Four posts carry a benchtop vacuum instrument of 65 kg. One design must serve all four corners. Heights are in mm from the post's lower end.

- Reach from 0 to the underside of the deck at 296.
- Take the M12 stud of a levelling foot on the axis. It enters by 18, and must be able to go 4 deeper.
- Hold the rails that run front to back at 30 and 276. They are 40 x 40, with an M8 thread in the middle of each end.
- Hold the same kind of rail across the width, on the next face: at 30 and 276 on the rear posts, at 30 and 236 on the front ones.
- Let sheet covers be attached to both outer faces, at heights from 18 to 276.
- Bear 660 N. That is the front pair's share with 150 N on the instrument's foremost point, should one foot be off the bench.
- 120 a year.

The rails and covers decide this part, not the load: 660 N on the about 640 mm² of section left at the holes is 1 MPa. I use 40 x 40 slotted profile in 6063-T6, sawn to 296 and anodised. Its slots take nuts for the covers at any height.

An M8 button screw sits in the end of each rail. Its head slides down the post's slot, whose mouth is 8.2 wide, and draws the rail square against the face. Nothing is welded, so nothing warps.

The key must reach that head from the far side of the post. Holes of 6 therefore go right through, at 30 and 276 in one direction and at 30, 236 and 276 in the other. A front post leaves one of them unused and a rear post another, but there is only one post to make and stock.

The lower end is tapped M12 for 22: 18 for the stud and 4 for levelling.

CAD program (CadQuery, mm):

```python
"""Stand post."""

import cadquery as cq

BIG = 40
MOUTH, LIP, ROOM, STRAIGHT, FLOOR, CORE, CORNER, KEY = 8.2, 4.3, 20, 7, 12.2, 6.8, 3, 6
CELL, CELL_R, CELL_PITCH = 6, 1.5, 30.5  # the hollows in the big profile's corners
STAND_Z0, STAND_Z1 = 58, 354
LOW_Z, HIGH_Z, PROP_Z = 88, STAND_Z1 - BIG / 2, STAND_Z1 - 1.5 * BIG
POST_THREAD = (12, 22)
PITCH = 1.75
TAP_DRILL = 10.2

length = STAND_Z1 - STAND_Z0

# The profile: a rounded square with a core hole, four slots and four cells
post = cq.Workplane("XY").rect(BIG, BIG).extrude(length).edges("|Z").fillet(CORNER)
post = post.cut(cq.Workplane("XY").circle(CORE / 2).extrude(length))

face = BIG / 2
half = [
    (face + 1, MOUTH / 2),
    (face - LIP, MOUTH / 2),
    (face - LIP, ROOM / 2),
    (face - STRAIGHT, ROOM / 2),
    (face - FLOOR, ROOM / 2 - FLOOR + STRAIGHT),
]
slot = (
    cq.Workplane("XY")
    .polyline(half + [(u, -v) for u, v in reversed(half)])
    .close()
    .extrude(length)
)
for i in range(4):
    post = post.cut(slot.rotate((0, 0, 0), (0, 0, 1), 90 * i))

cells = (
    cq.Workplane("XY")
    .rarray(CELL_PITCH, CELL_PITCH, 2, 2)
    .rect(CELL, CELL)
    .extrude(length)
    .edges("|Z")
    .fillet(CELL_R)
)
post = post.cut(cells)

# Blind thread, drilled two pitches deeper than it is tapped
thread_d, thread_depth = POST_THREAD
post = post.cut(cq.Workplane("XY").circle(thread_d / 2).extrude(thread_depth))
post = post.cut(cq.Workplane("XY").circle(TAP_DRILL / 2).extrude(thread_depth + 2 * PITCH))

# Key holes across the post
for plane, heights in (("YZ", (LOW_Z, HIGH_Z)), ("XZ", (LOW_Z, PROP_Z, HIGH_Z))):
    keys = (
        cq.Workplane(plane)
        .pushPoints([(0, z - STAND_Z0) for z in heights])
        .circle(KEY / 2)
        .extrude(BIG / 2, both=True)
    )
    post = post.cut(keys)

result = post
```
